- Shuts a drone's parachute canister against a spring, and swings clear when a latch lets go.
- Datum: centre of the canister tube's end, with z up and x toward the latch.
- Rim: 98 mm across, top at z = 3.
- Hinge: a 3 mm pin along y at x = -56, z = -0.5, through a rim lug 12 mm wide. The lid must open 110°, where its back edge lands on a shelf at z = -7.2.
- Latch: a half-round cam, 5.95 mm across, at x = 63, z = -6. It reaches into a slot 7 mm wide in the rim. A quarter turn must free the lid.
- Safety pin: 3 mm, along y at x = 58, z = 0, must hold the lid by itself.
- Load: 153 N upward, spread by the packed canopy.
- Light, outdoors, 40 a year.

The spring's 153 N divides between hinge and latch, and the latch end takes 153 x 56 / 117 = 73 N. I mill lid, ears and hook from one block of 7075, so no joint lies in that path.

The disc is 101 mm across and 5 mm thick, pocketed from below to a 1.5 mm skin. A 10 mm spine runs from hinge to hook, with a 4 mm cross rib and a thick edge. Together they make the section about 16 times as stiff as the bare skin, and the pockets save some 45 g. Stress near the middle is about 22 MPa.

The hook is 6 mm wide, for 0.5 mm of play each side in its slot. Its notch is 2.2 mm deep and 6 mm high, over a lip 3.6 mm thick that the cam holds down. The safety pin's hole is 3.6 mm, loose enough to pull by hand. Two ears straddle the hinge lug with 0.4 mm each side.

The model, in build123d:

```python
"""Canister lid, shut on the rim. The origin is the centre of the canister tube's end, with z up and x toward the latch."""

import math
from collections import namedtuple
from build123d import *

Y = Vector(0, 1, 0)
Z = Vector(0, 0, 1)
UP = (Align.CENTER, Align.CENTER, Align.MIN)
DOWN = (Align.CENTER, Align.CENTER, Align.MAX)
SIDES = (1, -1)
PITCH = {2: 0.4, 3: 0.5, 4: 0.7, 5: 0.8, 6: 1.0}
Hole3D = namedtuple("Hole3D", "kind at along d depth through sink")


def both_sides(corners):
    """An outline that is symmetric about its x axis, from its upper half."""
    return [*corners, *[(x, -y, *r) for x, y, *r in reversed(corners)]]


def drilled(at, along, d, depth, through=True, sink=0):
    return Hole3D("drill", Vector(at), along, d, depth, through, sink)


RIM_H = 3
RIM_CORNER = 2.7
CHUTE_LID_D = 101
CHUTE_LID_T = 5
CHUTE_POCKET_D, CHUTE_SKIN, CHUTE_RIBS = 86, 1.5, (10, 4)  # a spine from hinge to hook, and a cross rib
LID_HINGE = (-56, -0.5)
LID_EAR_YS = (6.4, 12)
LID_EAR_HALF = 4
LID_EAR_LOW = -4
HOOK_XS, HOOK_HALF, HOOK_LOW, HOOK_NOTCH, HOOK_LIP = (53, 62), 3, -12.5, (2.2, 6), -8.9  # the notch's depth and height
SAFETY_AT = (58, 0)
SAFETY_D = 3
CHUTE_LID_HOLES = [
    drilled((LID_HINGE[0], LID_EAR_YS[1], LID_HINGE[1]), -Y, 3.1, 2 * LID_EAR_YS[1]),
    drilled((SAFETY_AT[0], -HOOK_HALF, SAFETY_AT[1]), Y, SAFETY_D + 0.6, 2 * HOOK_HALF),
]


def outline(corners, plane=Plane.XY):
    """A sketch through corners (x, y, radius); the radius may be left off."""
    with BuildSketch(plane) as sketch:
        Polygon(*[c[:2] for c in corners], align=None)
        for radius in sorted({c[2] for c in corners if len(c) > 2 and c[2]}):
            spots = [c[:2] for c in corners if c[2:] == (radius,)]
            fillet([v for v in sketch.vertices() if any(math.dist((v.X, v.Y), p) < 1e-4 for p in spots)], radius)
    return sketch.sketch


def cut_holes(holes):
    for hole in holes:
        with Locations(Plane(hole.at, z_dir=hole.along)):
            Cylinder(hole.d / 2, hole.depth, align=UP, mode=Mode.SUBTRACT)
            if hole.kind == "tap" and not hole.through:  # the core drill goes three pitches deeper
                Cylinder((hole.d - PITCH[hole.d]) / 2, hole.depth + 3 * PITCH[hole.d], align=UP, mode=Mode.SUBTRACT)
            if hole.kind == "ream" and not hole.through:  # the drill's point
                with Locations((0, 0, hole.depth)):
                    Cone(hole.d / 2, 0, 0.3 * hole.d, align=UP, mode=Mode.SUBTRACT)
            if hole.sink:
                Cone(hole.sink / 2, hole.d / 2, (hole.sink - hole.d) / 2, align=UP, mode=Mode.SUBTRACT)


def lugged_disc(d, *lugs):
    """A circle with lugs, each given by its corners; the inside corners at their roots are rounded for the mill."""
    with BuildSketch() as sketch:
        Circle(d / 2)
        for corners in lugs:
            add(outline(corners))
        fillet([v for v in sketch.vertices() if abs(math.hypot(v.X, v.Y) - d / 2) < 1e-4], RIM_CORNER)
    return sketch.sketch


inside, (near, far), (back, face) = CHUTE_LID_D / 2 - 10, LID_EAR_YS, HOOK_XS
tail = LID_HINGE[0] - LID_EAR_HALF
ears = [[(-inside, s * near), (tail, s * near), (tail, s * far), (-inside, s * far)] for s in SIDES]
with BuildPart() as part:
    extrude(Pos(0, 0, RIM_H) * lugged_disc(CHUTE_LID_D, both_sides([(inside, HOOK_HALF), (face, HOOK_HALF)]), *ears), CHUTE_LID_T, dir=Z)
    with BuildSketch(Plane.XY.offset(RIM_H)) as pockets:
        Circle(CHUTE_POCKET_D / 2)
        Rectangle(CHUTE_LID_D, CHUTE_RIBS[0], mode=Mode.SUBTRACT)
        Rectangle(CHUTE_RIBS[1], CHUTE_LID_D, mode=Mode.SUBTRACT)
        fillet(pockets.vertices(), 5.5)
    extrude(amount=CHUTE_LID_T - CHUTE_SKIN, mode=Mode.SUBTRACT)
    with Locations(*[(LID_HINGE[0], s * (near + far) / 2, RIM_H) for s in SIDES]):
        Box(2 * LID_EAR_HALF, far - near, RIM_H - LID_EAR_LOW, align=DOWN)
    with Locations(((back + face) / 2, 0, RIM_H)):
        Box(face - back, 2 * HOOK_HALF, RIM_H - HOOK_LOW, align=DOWN)
    with Locations((face, 0, HOOK_LIP)):
        Box(2 * HOOK_NOTCH[0], 2 * HOOK_HALF, HOOK_NOTCH[1], align=UP, mode=Mode.SUBTRACT)
    cut_holes(CHUTE_LID_HOLES)

result = part.part
```
